The head of a photo booth robot has a round flat, 105 mm across, at each side, and on each flat sits a glowing ear. The flat is the datum. The head's halves part across the flat's middle; only the front half may hold the ear, and it has a half collar, 2 mm high and 91.4 mm in diameter, round an 80 mm opening. The ear closes this opening, lights up evenly and holds its own lamp: a round circuit board, 70 mm in diameter and 1.6 mm thick, of about 2.4 W. The board lies just inside the flat with its LEDs facing out, on two M3 screws 30 mm either side of the centre. The board goes in before the ear is mounted, and the ear then stays on for good. It stands no more than 40 mm out and takes knocks from passers-by. 400 a year.

Light has to pass through the whole ear, so it is printed in natural PETG and left unpainted. The wall is 2 mm throughout the dome, which keeps the glow even.

The shape suits the printer. It stands on its rim, and the flank rises at 45°, which prints without support; only the round tip, with its 46 mm radius, needs some inside. The ear is 104 mm across, just inside the flat, and 34 mm high. That puts the tip's inner face 32 mm from the board, so the single LEDs blur.

At the rim the bore is 92 mm and drops over the half collar with 0.3 mm of play, which places the ear upward, downward and toward the rear. Toward the front a half collar doesn't stop it, and it could slide about 5 mm; so the ear is pushed rearward against the collar and held there until the glue has set. The land outside it is 6 mm wide and gives about 920 mm² for glue on the head's front half.

Two 8 mm bosses reach down from the dome to the rim's plane. Their 4 mm holes take M3 heat-set inserts for the board.

CAD program (CadQuery, mm):

```python
"""Ear."""

import math
import cadquery as cq

INSERT_L = {3: 4, 4: 8, 6: 10}  # heat-set inserts
EAR_R = 52
EAR_TIP_R = 46
EAR_WALL = 2
EAR_BORE = 92
LAMP_FIX = 30
LAMP_BOSS_D = 8


def ear_body(inset):
    """The ear's cone and tip, inset under the outside, on a rim 1 high."""
    radius, base = EAR_TIP_R - inset, EAR_R + 1 - inset * math.sqrt(2)
    centre, touch = EAR_R + 1 - EAR_TIP_R * math.sqrt(2), radius / math.sqrt(2)
    rim = EAR_BORE / 2 if inset else EAR_R
    middle = math.radians(67.5)
    return (
        cq.Workplane("XZ")
        .lineTo(rim, 0)
        .lineTo(rim, base - rim)
        .lineTo(touch, centre + touch)
        .threePointArc(
            (radius * math.cos(middle), centre + radius * math.sin(middle)),
            (0, centre + radius),
        )
        .close()
        .revolve(360, (0, 0), (0, 1))
    )


lamp_fixings = cq.Workplane("XY").pushPoints([(-LAMP_FIX, 0), (LAMP_FIX, 0)])

room = ear_body(EAR_WALL).cut(
    lamp_fixings.circle(LAMP_BOSS_D / 2).extrude(EAR_R, both=True)
)
ear = (
    ear_body(0)
    .cut(room)
    .cut(lamp_fixings.circle(2).extrude(INSERT_L[3] + 3))
)

result = ear
```
